Our drone carries its compass and satellite receiver on a thin mast. Design the socket that stands the mast on the hub.

It sits on a flat 2 mm plate, over a single M3 screw hole; the screw comes from below. The mast is a 4 mm round aluminium bar, upright over that hole, and must come out again with one small key. Receiver, mast and lead weigh about 40 g, centred at most 180 mm above the plate, and see 3 g in any direction. The nearest neighbour is 26 mm from the axis. Nothing magnetic in bulk, please. 400 a year.

Sideways, 40 g at 3 g is 1.2 N, and at 180 mm that tips the foot with 0.21 N m. One central screw holds it if the base is wide enough. With a 21 mm base the screw sees 0.21 / 0.0105 = 20 N, which is little for M3.

The part is round, so it is turned from 6061 bar, which is not magnetic, and anodised. From the base it tapers to an 11 mm stem, 30 mm high in all.

A 4.1 mm bore takes the mast 16 mm deep, four times its diameter, so it stands straight. An M3 set screw 23 mm up, near the middle of that length, holds it. The wall there is 3.4 mm, enough thread for a small screw. The thread from below is 7 mm deep and its drilled core stops short of the mast's bore.

The part in FreeCAD (millimetres):

```python
"""Mast foot."""

import FreeCAD as App
import Part
from FreeCAD import Vector

PITCH = {2: 0.4, 3: 0.5, 4: 0.7}
LEAD_IN = 0.5  # at the mouths of seats and bores
MAST_D = 4
MAST_FOOT = 30
MAST_SEAT = 16
MAST_SET = 23
UP, DOWN = Vector(0, 0, 1), Vector(0, 0, -1)
LEFT = Vector(-1, 0, 0)


def bore(at, along, d, depth):
    return Part.makeCylinder(d / 2, depth, at, along)


def lead_in(at, along, d):
    return Part.makeCone(d / 2 + LEAD_IN, d / 2 - LEAD_IN, 2 * LEAD_IN, at, along)


def seat(at, along, d, depth):
    """A bore that another piece enters, with a lead-in at its open end."""
    return [bore(at, along, d, depth), lead_in(at, along, d)]


def tap(at, along, depth, d=3, beyond=2):
    """A tapped hole, with its core drilled on beyond the thread."""
    tools = [bore(at, along, d, depth)]
    if beyond:
        tools.append(bore(at, along, d - PITCH[d], depth + beyond))
    return tools


part = Part.makeCylinder(10.5, 3).multiFuse([
    Part.makeCone(10.5, 5.5, 5, Vector(0, 0, 3)),
    Part.makeCylinder(5.5, MAST_FOOT - 1 - 8, Vector(0, 0, 8)),
    Part.makeCone(5.5, 4.5, 1, Vector(0, 0, MAST_FOOT - 1)),
]).removeSplitter()

tools = seat(Vector(0, 0, MAST_FOOT), DOWN, MAST_D + 0.1, MAST_SEAT)
tools += tap(Vector(0, 0, 0), UP, 7)
tools += tap(Vector(5.5, 0, MAST_SET), LEFT, 5.5, beyond=0)
for tool in tools:
    part = part.cut(tool)

result = part.removeSplitter()
Part.show(result)
```
